- Takes torque from a motor's blade into a spindle shaft at 40,000 rpm: 0.29 N m running, 1 N m peak
- Datum: the shaft's end face, positive toward the motor
- Shaft: flat end 8.2 to 12.6 mm across; 7 mm ground bore 5 deep; M6 thread from 6.2 to 15 deep. The drive turns the fork in its tightening direction.
- Blade: 4.9 mm thick, 8 mm wide, tip nominally at 10.8; it must not push on the shaft. Narrow bearing pairs can set the shaft up to 0.5 mm nearer the motor.
- Room: 22 mm bore round the fork; 12 mm clear diameter round the blade; the motor's recess ends at 15.8
- The rotor's rear balance correction has to be made on this part
- It must come off for bearing changes
- Dry air; 1,500 a year

The peak torque passes by friction at the clamped face. Tightened to 6 N m, the M6 stud pulls about 6,000 / (0.2 × 6) = 5,000 N. At 5.2 mm mean radius and 0.15 friction that holds 3.9 N m, against 1 asked.

A 6.995 mm pilot ahead of the stud thread centres the fork in the ground bore, so the thread need not.

The slot is 5 mm wide in an 8.5 mm end, with a lead-in for the blade. It is 5.4 mm deep, to a floor at 9.4, which nominally leaves 1.4 mm before the blade's tip. With the shaft set 0.5 mm nearer the motor, 0.9 mm is left to the floor and 0.4 mm to the 0.5 mm radii in its corners, so the blade doesn't push on the shaft. A slot 4.5 mm deep would nominally leave 0.5 mm: such a shaft would use it all up, and a square-edged blade would meet the radii up to 0.5 mm sooner still. The floor stops 0.1 mm short of the hub's face, so the cutter leaves that face alone. Thread, pilot and round shapes are turned from 42CrMo4, then the slot is milled. The prongs, where the blade rubs, are induction-hardened, and pilot and face are ground.

The 14 mm hub holds three radial M2 holes for balancing screws, and flats 12 mm across for tightening.

CAD program (CadQuery, mm):

```python
"""Drive fork."""

from math import radians, tan
import cadquery as cq

EDGE, CHAMFER, ROOT_R = 0.2, 0.5, 0.5
THREAD_LEAD = 0.7  # chamfer at a thread's start, and depth of its relief
RELIEF_W = 2
UNDERCUT_W, UNDERCUT = 1.2, 0.25  # grinding relief at a shoulder
CLOSE = 0.005
DRILL_POINT = tan(radians(20)) / 2  # height of a 140 degree point, in diameters
TAIL_BORE = 7
TAIL_BORE_L = 5
TAIL_THREAD = 6
TRIM_D = 2
TRIM_PITCH = 0.4
TRIM_ANGLES = (0, 120, 240)
TRIM_CORE = TRIM_D - TRIM_PITCH
FORK_D, FORK_L, SLOT_W = 8.5, 14.8, 5
SLOT_L, SLOT_LEAD, HUB_D, HUB_L, HUB_AF, HUB_FLAT_L = 5.4, 0.3, 14, 9.3, 12, 4
STUD_PILOT_D, STUD_L = TAIL_BORE - CLOSE, 13
STUD_THREAD_Z = -TAIL_BORE_L - RELIEF_W
HUB_TRIM_Z, HUB_TAP_L, HUB_DRILL_L = 2.6, 4, 5.2


def section(*corners):
    """The half section of a round piece, from (diameter, z) corners."""
    return cq.Workplane("XZ").polyline([(d / 2, z) for d, z in corners]).close()


def land(d, start, end, front=0, back=0):
    """The corners of one diameter with its chamfers."""
    first = [(d - 2 * front, start), (d, start + front)] if front else [(d, start)]
    last = [(d, end - back), (d - 2 * back, end)] if back else [(d, end)]
    return first + last


def to_axis(corners):
    """The half section between an outline and the axis."""
    return section((0, corners[0][1]), *corners, (0, corners[-1][1]))


def drilled(d, depth, tap, tap_depth):
    """A hole from z = 0 downward, with the drill's point."""
    return section(
        (0, 0),
        *land(tap, 0, -tap_depth),
        *land(d, -tap_depth, -depth),
        (0, -depth - d * DRILL_POINT),
    ).revolve()


fork = to_axis(
    land(TAIL_THREAD, -STUD_L, STUD_THREAD_Z, front=THREAD_LEAD)
    + land(TAIL_THREAD - 2 * THREAD_LEAD, STUD_THREAD_Z, -TAIL_BORE_L)
    + land(STUD_PILOT_D, -TAIL_BORE_L, -UNDERCUT_W, front=EDGE)
    + land(TAIL_BORE - 2 * UNDERCUT, -UNDERCUT_W, 0)
    + land(HUB_D, 0, HUB_L, EDGE, CHAMFER)
    + land(FORK_D, HUB_L, FORK_L, back=EDGE)
).revolve()

# root of the fork on the hub
reach = FORK_D / 2 + EDGE
fork = fork.edges(
    cq.selectors.BoxSelector(
        (-reach, -reach, HUB_L - EDGE), (reach, reach, HUB_L + EDGE), boundingbox=True
    )
).fillet(ROOT_R)

flats = (
    cq.Workplane("XY", origin=(0, 0, HUB_L - HUB_FLAT_L / 2))
    .pushPoints([(0, HUB_D / 2), (0, -HUB_D / 2)])
    .box(HUB_D, HUB_D - HUB_AF, HUB_FLAT_L)
)

# takes the motor's blade, clear of its tip even with narrow bearing pairs
slot = (
    cq.Workplane("XZ", origin=(0, 0, FORK_L))
    .rect(SLOT_W, 2 * SLOT_L)
    .extrude(FORK_D, both=True)
    .edges("|Y")
    .fillet(ROOT_R)
)
slot_lead = (
    cq.Workplane("XZ", origin=(0, 0, FORK_L))
    .polyline([
        (-SLOT_W / 2, -SLOT_LEAD),
        (SLOT_W / 2, -SLOT_LEAD),
        (SLOT_W / 2 + 2 * SLOT_LEAD, SLOT_LEAD),
        (-SLOT_W / 2 - 2 * SLOT_LEAD, SLOT_LEAD),
    ])
    .close()
    .extrude(FORK_D, both=True)
)
fork = fork.cut(flats).cut(slot).cut(slot_lead)

trim_hole = (
    drilled(TRIM_CORE, HUB_DRILL_L, TRIM_D, HUB_TAP_L)
    .rotate((0, 0, 0), (0, 1, 0), 90)
    .translate((HUB_D / 2, 0, HUB_TRIM_Z))
)
for angle in TRIM_ANGLES:
    fork = fork.cut(trim_hole.rotate((0, 0, 0), (0, 0, 1), angle))

result = fork
```
